Outermost link of a folding jib arm: it joins the last pivot to the socket that holds the hoist's boom.

Measured from the pivot's axis (x) and the link's underside (z):
- An end cap, 60 wide and 100 mm high, has its back at x = 40.5.
- Two fork plates, 65 mm wide, lie against the link at z = 0 and z = 100 and reach to x = 125.
- The socket is a steel block, 60 wide and 100 mm high, that begins at x = 215.
- All four are fixed to the link for good.
- The hoist pulls down with up to 1,090 N at x = 680. Boom and hoist add about 35 kg near x = 450.
- Indoor use, in carton dust.

60 a year.

The neighbours ask for a box 60 wide and 100 mm high, and that is a stock tube. I take 60 × 100 × 5 in S355, sawn square to 174.5 mm so that it just fills the gap between cap and socket.

The worst bending is where the fork plates end, at x = 125. The hoist gives 1,090 × 0.555 = 605 N·m and the boom's weight about 110 more. With a section modulus of some 37,000 mm³ that makes 19 MPa. The link is thus stiff, and the 5 mm wall takes the welds to the much thicker plates.

Cap and socket are welded on all round and close the tube completely. A 5 mm hole in the underside, at x = 151.5, lets hot air out during welding and in the coating oven. It lies beyond the lower fork plate, so it stays open.

The part in OpenSCAD (millimetres):

```openscad
// Third link.

$fn = 96;

LINK_H = 100;
TUBE_2_W = 60;
TUBE_2_WALL = 5;
TUBE_2_R = 8;
LOBE_R = 32.5;
PAD_FACE = LOBE_R + 1;
STOP_PAD_T = 3;
CAP_T = 4;
LINK_END = PAD_FACE + STOP_PAD_T;
VENT_D = 5;
VENT_X = LINK_END + 115;
SOCKET_X = 245;
SOCKET_W = 60;
THIRD_SPAN = [LINK_END + CAP_T, SOCKET_X - SOCKET_W / 2];
eps = 0.01;

module rounded_rectangle(w, h, r) {
    offset(r = r)
        square([w - 2 * r, h - 2 * r], center = true);
}

module tube_section(w, h, wall, r) {
    difference() {
        rounded_rectangle(w, h, r);
        rounded_rectangle(w - 2 * wall, h - 2 * wall, r - wall);
    }
}

module link_tube(x0, x1) {
    translate([x0, 0, LINK_H / 2])
        rotate([90, 0, 90])
            linear_extrude(height = x1 - x0)
                tube_section(TUBE_2_W, LINK_H, TUBE_2_WALL, TUBE_2_R);
}

difference() {
    link_tube(THIRD_SPAN[0], THIRD_SPAN[1]);
    translate([VENT_X, 0, -eps])
        cylinder(d = VENT_D, h = TUBE_2_WALL + 2 * eps);
}
```
